Staff push a 33 kg robot by a grip on each side, and two people carry it by the same grips.

Requirements, from the middle of the mounting face (x fore and aft, y up, z outward):
- Each end lands on a flat plate, 68 (x) × 40 (y) mm, centred at y ±81.
- Two M6 screws come through each plate from inside the machine, at x ±10, and stand 10 mm out of it.
- The robot's skin lies 4 mm behind the mounting face. An adult's fingers need 40 mm in front of it.
- Reach no further out than 60 mm; doorways are narrow.
- Carrying: 165 N along y. Pushing: 100 N along x.
- No edge may hurt a child who runs into it. Wiped with disinfectant daily.
- 6,000 a year.

I bend a flat bar, 40 × 12 mm, into a bracket shape. A tube would need welded ends to take the screws; solid bar takes two M6 threads in each end, with 3 mm of metal on the thin sides. It is aluminium 6063, bent soft, aged to T6, then drilled and tapped in a jig and powder coated.

The legs stand 162 mm apart, over the plates. The grip's outside is at z 52 and its inside at z 40, so with the 4 mm behind the mounting face there is 44 mm for fingers. The bends have a 26 mm radius on the centreline, and the bar's edges are rounded by 3 mm.

Carrying is the harder load, since it bends the legs across their 12 mm. Each takes 82.5 N at 46 mm, or 3,800 N mm. With the two screw holes taken off the width that is about 6 MPa, so grip and thread set the section, not strength. The threads are 15 mm deep for 10 mm of screw, and chamfered.

The part in FreeCAD (millimetres):

```python
"""Handle."""

import math

import FreeCAD as App
import Part
from FreeCAD import Vector

SIDES = (-1, 1)  # both ways from the middle
LEAD_IN = 0.5  # chamfer at the mouths of the threaded holes
HANDLE_PITCH = 162
HANDLE_W, HANDLE_T, HANDLE_OUT, HANDLE_R, HANDLE_EDGE = 40, 12, 52, 26, 3
HANDLE_SCREWS, HANDLE_TAP = 20, 15  # pitch and depth of the two M6 in each end


def grid(pitch):
    return [(a * pitch[0] / 2, b * pitch[1] / 2) for a in SIDES for b in SIDES]


def lead_in(x, y, d):
    return Part.makeCone(d / 2 + LEAD_IN, d / 2, LEAD_IN, Vector(x, y, 0))


HANDLE_HOLES = grid((HANDLE_SCREWS, HANDLE_PITCH))

reach, half = HANDLE_OUT - HANDLE_T / 2, HANDLE_PITCH / 2
bend = HANDLE_R * (1 - math.sqrt(0.5))  # from the sharp corner to the middle of the arc, in y and z

left_low = Vector(0, -half, reach - HANDLE_R)
left_high = Vector(0, -half + HANDLE_R, reach)
right_high = Vector(0, half - HANDLE_R, reach)
right_low = Vector(0, half, reach - HANDLE_R)
path = Part.Wire([
    Part.LineSegment(Vector(0, -half, 0), left_low).toShape(),
    Part.Arc(left_low, Vector(0, -half + bend, reach - bend), left_high).toShape(),
    Part.LineSegment(left_high, right_high).toShape(),
    Part.Arc(right_high, Vector(0, half - bend, reach - bend), right_low).toShape(),
    Part.LineSegment(right_low, Vector(0, half, 0)).toShape(),
])

# rounded rectangle: the core grown by the corner radius
core_w, core_t = HANDLE_W - 2 * HANDLE_EDGE, HANDLE_T - 2 * HANDLE_EDGE
core = Part.makePlane(core_w, core_t, Vector(-core_w / 2, -half - core_t / 2, 0))
profile = core.makeOffset2D(HANDLE_EDGE).Faces[0].OuterWire

handle = path.makePipeShell([profile], True, False)

cutters = []
for x, y in HANDLE_HOLES:
    cutters.append(Part.makeCylinder(3, HANDLE_TAP, Vector(x, y, 0)))  # M6
    cutters.append(Part.makeCylinder(2.5, HANDLE_TAP + 3, Vector(x, y, 0)))
    cutters.append(lead_in(x, y, 6))
for cutter in cutters:
    handle = handle.cut(cutter)

result = handle.removeSplitter()
Part.show(result)
```
